This is the visible half of a toy car's mecanum wheel, 70 mm across. z points outwards from the wheel's centre.

- The inner hub already holds nine steel pins, Ø2 x 32 mm, with their rollers (cores 27.6 mm long). They are centred at 28.7 mm radius and z = 0, every 40° starting on the x axis, and lie at 45° on a left-hand helix. Their free ends stand a little out of place and must be found and held as the hubs close.
- The inner hub meets this one at z = 0. It has Ø5.1 sockets, 1.2 mm deep, at 15.2 mm radius and 57°, 147° and 237°. A 2.3 mm tapping screw comes through each and reaches z = 5.3.
- The drive hexagon, 6.8 mm across, ends at z = 0. One 2.3 x 8 mm screw on the axis holds the wheel, and a parent must reach it from outside.
- Knocks from kerbs and falls. 400,000 a year.

Closing the wheel means hitting nine pins at once. So each slot is 2.1 mm wide, a little more than the pin, and starts in a funnel that flares by 0.6 mm on each side. Slots and funnels open along the axle, and the hub needs no side cores. It is moulded in ABS, which stands knocks and holds tapping screws.

The petals over the pins end at about 33.7 mm radius, inside the tyres.

Inside the rim is a deep recess with a 1.5 mm floor. Three pegs rise from it to z = 9.5 and take the screws from the inner side. Their spigots, 0.8 mm long, centre the two halves.

The wheel's screw sits in a tube on the axis, on a floor 2.5 mm thick, which leaves 5.5 mm of it for the hexagon. A screwdriver reaches it through a 5 mm hole. Round the tube is a raised cap, 20 mm across and set 5.2 mm off centre, and two windows open the floor.

The part in CadQuery (millimetres):

```python
"""Left-hand outer hub."""

import math
import cadquery as cq

WALL, RIB, DRAFT, RIB_DRAFT, PLAY = 1.5, 1.2, 1.0, 0.6, 0.2
PILOT = 1.8
CLEAR = 2.5
BOSS = 5.0
WHEEL_R = 35
ROLLERS = 9
ROLLER_ANGLE = 45
ROLLER_ORBIT = 28.7
CORE_L = 27.6
ROLLER_PIN_L = 32
RING_R = 22
RECESS_R = 19
DRUM_R = 20
HUB_FACE = 16.5
LOBE_BASE, LOBE_TOP, LOBE_APEX, LOBE_FULL = 5, 16.2, (17.5, 10), 3.6
LOBE_OUTLINE = [(19, 3.5), (26, 4), (31, 5.4), (32.4, 9.4), (30.2, 14.7), (23, 18.2), (14, 19), (10.5, 15.5), (13, 8)]
LOBE_POCKET, LOBE_POCKET_TOP = [(17.5, 8.4), (26, 8), (26, 14.3), (24, 15.5), (14, 16)], 13.6
LOBE_FRONT, LOBE_FLANK = CORE_L / 2 + PLAY, 6.8
PIN_SLOT = 2.1
PIN_FUNNEL = 0.6
CAP_R, CAP_OFFSET, CAP_TOP, CAP_BRIDGE, CAP_HOLE, CAP_ANGLE = 10, 5.2, 13.5, 14, 5.4, 33
FLAMES = [((4, 4), (8, 4.8), (12.5, 3.4)), ((5, 0), (9.5, 0.8), (14, -0.6)), ((6.5, -4.6), (10, -3.8), (13, -4))]
PEG_ORBIT = 15.2
PEG_TOP = 9.5
PEG_ANGLES = (90, 180, 270)
PEG_SPIGOT = 0.8
WINDOW_ANGLES, WINDOW_R, WINDOW_ARC = (135, 225), (9.5, 17.3), 44
HEX = 7
HUB_FLOOR = 2.5


def sin(a):
    return math.sin(math.radians(a))


def cos(a):
    return math.cos(math.radians(a))


def tan(a):
    return math.tan(math.radians(a))


def turned(shape, angle):
    return shape.rotate((0, 0, 0), (0, 0, 1), angle)


def post(x, y, d, root, tip, draft=DRAFT):
    """A round boss or core pin: d across at its tip, and wider toward its root."""
    high = abs(tip - root)
    base, axis = cq.Vector(x, y, root), cq.Vector(0, 0, tip - root)
    if draft:
        solid = cq.Solid.makeCone(d / 2 + high * tan(draft), d / 2, high, base, axis)
    else:
        solid = cq.Solid.makeCylinder(d / 2, high, base, axis)
    return cq.Workplane(obj=solid)


def block(xs, ys, root, tip, draft=RIB_DRAFT):
    """A rib or pocket: xs by ys at its tip, and wider toward its root."""
    high = abs(tip - root)
    base = cq.Plane((sum(xs) / 2, sum(ys) / 2, root), (1, 0, 0), (0, 0, tip - root))
    sides = [abs(b - a) + 2 * high * tan(draft) for a, b in (xs, ys)]
    return cq.Workplane(base).rect(*sides).extrude(high, taper=draft)


def ring_of(shape, count=ROLLERS):
    return cq.Workplane().newObject([turned(shape, 360 * k / count).val() for k in range(count)])


def pilot(x, y, mouth, bottom):
    """The cored hole in which a screw forms its thread: PILOT across where the screw grips."""
    return post(x, y, PILOT - 2 * (abs(bottom - mouth) - 3) * tan(RIB_DRAFT), mouth, bottom, RIB_DRAFT)


def spigot(x, y, depth):
    """The end of a peg, which locates in the inner hub's socket."""
    return post(x, y, BOSS - 0.1, 0, -depth)


def lobe_dome():
    """One petal: its outline shrinks toward an apex on the ring as it rises."""
    apex, rims = cq.Vector(*LOBE_APEX), []
    for turn in (0, 18, 36, 54, 70, 82):
        size = cos(turn) ** (2 / LOBE_FULL) - 0.02 * sin(turn)
        z = LOBE_BASE + (LOBE_TOP - LOBE_BASE) * sin(turn) ** (2 / LOBE_FULL)
        points = [apex + (cq.Vector(*p) - apex) * size + cq.Vector(0, 0, z) for p in LOBE_OUTLINE]
        rims.append(cq.Wire.assembleEdges([cq.Edge.makeSpline(points, periodic=True)]))
    return cq.Workplane(obj=cq.Solid.makeLoft(rims))


def pin_funnel(reach):
    """The flared mouth of a pin's slot, which finds the pin as the hubs close"""
    start = (LOBE_FRONT - 1) * sin(ROLLER_ANGLE)
    flank = [(PIN_SLOT / 2 - 0.1, 0.3), (PIN_SLOT / 2 + PIN_FUNNEL, 2), (PIN_SLOT / 2 + PIN_FUNNEL, 5)]
    funnel = (
        cq.Workplane(cq.Plane((ROLLER_ORBIT, start, start), (1, 0, 0), (0, 1, 1)))
        .polyline(flank + [(-x, y) for x, y in flank[::-1]])
        .close()
        .extrude(ROLLER_PIN_L / 2 - LOBE_FRONT + 1.05)
    )
    return funnel.intersect(cq.Workplane("XZ", origin=(ROLLER_ORBIT, reach, 0)).rect(50, 100).extrude(100))


def roller_room():
    """The roof-shaped room of one roller under the petals, the slot that traps its pin with a funnel at its mouth, and the petal's pocket."""
    ridge = ((LOBE_FRONT - LOBE_FLANK) * sin(ROLLER_ANGLE), (LOBE_FRONT + LOBE_FLANK) * sin(ROLLER_ANGLE))
    fall, pin_end = ridge[1] - LOBE_BASE + 1, ROLLER_PIN_L / 2 + PLAY / 2
    roof = (
        cq.Workplane("YZ", origin=(RECESS_R - 4, 0, 0))
        .polyline([(ridge[0] - fall, ridge[1] - fall), (ridge[0] + fall, ridge[1] - fall), ridge])
        .close()
        .extrude(WHEEL_R - RECESS_R + 6)
    )

    seat = PIN_SLOT / 2

    def corner(s, n):
        return ((s - n) * sin(ROLLER_ANGLE), (s + n) * sin(ROLLER_ANGLE))

    pin_slot = (
        cq.Workplane("YZ", origin=(ROLLER_ORBIT, 0, 0))
        .polyline([
            corner(LOBE_FRONT - 1, seat),
            (corner(LOBE_FRONT - 1, seat)[0], LOBE_BASE),
            (corner(pin_end, -seat)[0] + 0.1, LOBE_BASE),
            corner(pin_end, -seat),
            corner(pin_end, seat),
        ])
        .close()
        .extrude(PIN_SLOT / 2, both=True)
    )
    # cores the petal out
    pocket = (
        cq.Workplane("XY", origin=(0, 0, LOBE_BASE - 1))
        .polyline(LOBE_POCKET)
        .close()
        .extrude(LOBE_POCKET_TOP - LOBE_BASE + 1, taper=DRAFT)
    )
    return roof.union(pin_slot).union(pin_funnel(corner(pin_end, -seat)[0] + 0.2)).union(pocket)


def drum(top=HUB_FACE - 1):
    return post(0, 0, 2 * DRUM_R, top, 0)


def hub_crown():
    """Drum, ring and nine petals of a right-hand hub half, still solid in the middle."""
    return (
        cq.Workplane()
        .union(ring_of(lobe_dome()))
        .union(post(0, 0, 2 * RING_R, LOBE_BASE + 4, HUB_FACE))
        .cut(ring_of(roller_room()))
        .union(drum())
    )


def window_cut(turn):
    inner, outer = WINDOW_R
    x, y = cos(WINDOW_ARC / 2), sin(WINDOW_ARC / 2)
    window = (
        cq.Workplane("XY", origin=(0, 0, -1))
        .moveTo(inner * x, -inner * y)
        .lineTo(outer * x, -outer * y)
        .threePointArc((outer, 0), (outer * x, outer * y))
        .lineTo(inner * x, inner * y)
        .threePointArc((inner, 0), (inner * x, -inner * y))
        .close()
        .extrude(WALL + 2)
        .edges("|Z")
        .fillet(1)
    )
    return turned(window, turn + CAP_ANGLE)


def peg_spots():
    return [(PEG_ORBIT * cos(a + CAP_ANGLE), PEG_ORBIT * sin(a + CAP_ANGLE)) for a in PEG_ANGLES]


def cap_body(inset=0.0, root=0.0):
    """The comet-shaped cap: an eccentric round boss, bridged to the drum."""
    reach = RECESS_R + 0.6 - inset * 1.6
    cap = (
        post(CAP_OFFSET, 0, 2 * (CAP_R - inset), root, CAP_TOP - inset)
        .union(block((CAP_OFFSET, RING_R), (inset - CAP_BRIDGE / 2, CAP_BRIDGE / 2 - inset), root, CAP_TOP - inset, DRAFT))
        .intersect(post(0, 0, 2 * reach, root - 1, CAP_TOP + 1))
    )
    return turned(cap, CAP_ANGLE)


def recess(mouth):
    return post(0, 0, 2 * (RECESS_R - (HUB_FACE - WALL) * tan(DRAFT)), mouth + 1, WALL)


def make_outer_hub_right():
    hub = (
        hub_crown()
        .cut(recess(HUB_FACE))
        .faces(">Z")
        .edges(cq.selectors.RadiusNthSelector(0))
        .fillet(0.8)
    )
    hub = hub.union(cap_body()).cut(cap_body(WALL, -1))
    hub = hub.union(post(0, 0, CAP_HOLE + 2 * RIB, CAP_TOP - 1, 0))
    rib = block((CAP_OFFSET - CAP_R + 2, 0), (-CAP_HOLE / 2 - 0.8, CAP_HOLE / 2 + 0.8), CAP_TOP - 1, 0)
    hub = hub.union(turned(rib, CAP_ANGLE))

    for x, y in peg_spots():
        hub = (
            hub.union(post(x, y, BOSS, 1, PEG_TOP))
            .union(spigot(x, y, PEG_SPIGOT))
            .cut(pilot(x, y, -1, PEG_TOP - WALL))
        )

    hub = hub.cut(post(0, 0, CAP_HOLE - 0.4, CAP_TOP + 1, HUB_FLOOR)).cut(post(0, 0, CLEAR, -1, HUB_FLOOR + 1, 0))
    # relief for the hexagon's gate mark
    hub = hub.cut(cq.Workplane("XY").circle(HEX / 2).circle(CLEAR / 2 + 0.9).extrude(0.4))
    for turn in WINDOW_ANGLES:
        hub = hub.cut(window_cut(turn))

    top = cq.Plane((0, 0, CAP_TOP), (cos(CAP_ANGLE), sin(CAP_ANGLE), 0), (0, 0, 1))
    hub = hub.cut(cq.Workplane(top).circle(CAP_HOLE / 2 + 1.6).circle(CAP_HOLE / 2 + 1).extrude(-0.25))
    for start, middle, end in FLAMES:
        hub = hub.cut(cq.Workplane(top).moveTo(*start).threePointArc(middle, end).offset2D(0.3).extrude(-0.25))
    return hub


result = make_outer_hub_right().mirror("XZ")
```
